We want one plate to do three jobs along the beam of a benchtop spectrophotometer, 6,000 a year in all.

1. Hold a flat-backed lens, 12.7 mm across.
2. Hold a window, 15 across, that keeps spilt samples out of the optics.
3. Stand bare, 42 from the entrance slit, which is 3 high, and keep back light that would pass over or under the grating. The grating is 25 high and 125 from the slit.

Each place has the same seat in a plastic wall:

- a notch for the beam, 10 wide at its foot, 10.7 at its open top, which the plate must cover to within 1 of that top;
- a sill 13.5 below the beam's centre;
- ribs 18.2 apart at their closest, and 1.5 deep from the plate's back;
- a lid 14 above the beam's centre.

Further on, the light passes sample windows 8.5 wide, and must be trimmed before it gets there. Nothing in its path may shine.

One hole, 8 mm wide and cut flat at top and bottom to a height of 6, serves all three places. The mask sets the height. A round hole of 8 would let light from the middle of the slit spread to a height of 8 × 125/42 = 24 on a grating 25 high. But light from the slit's ends, 1.5 off the middle, would get through it to (4 + 1.5) × 125/42 − 1.5 = 14.9 from the beam's centre, 2.4 past the grating's edge. The height of 6 brings this down to (3 + 1.5) × 125/42 − 1.5 = 11.9, within the grating's 12.5, at the cost of some light. Under the lens the hole leaves a ring at least 2.35 wide to bond to, and under the window 3.5. Its width is also smaller than the sample windows' 8.5, so the beam is trimmed before the sample.

The plate is 18 × 27. It slips between the ribs, and on the sill its middle is level with the beam. It laps the notch by more than 3.5 on each side, which gives the adhesive a broad edge against spills.

Aluminium 5052-H32, 1 thick, lies within the ribs' depth and gives the glass a flat seat. It is laser cut, so the plate needs no tool, then tumbled and anodised black against stray light.

CAD program (CadQuery, mm):

```python
"""Lens plate."""

import cadquery as cq

PLATE = (18, 8)
PLATE_H = 27
HOLE_H = 6  # between flats at top and bottom, which keep the light on the grating

size = PLATE

hole = (
    cq.Workplane("XY")
    .circle(size[1] / 2)
    .extrude(1)
    .intersect(cq.Workplane("XY").rect(size[0], HOLE_H).extrude(1))
)

result = (
    cq.Workplane("XY")
    .rect(size[0], PLATE_H)
    .extrude(1)
    .edges("|Z")
    .fillet(1)
    .cut(hole)
)
```
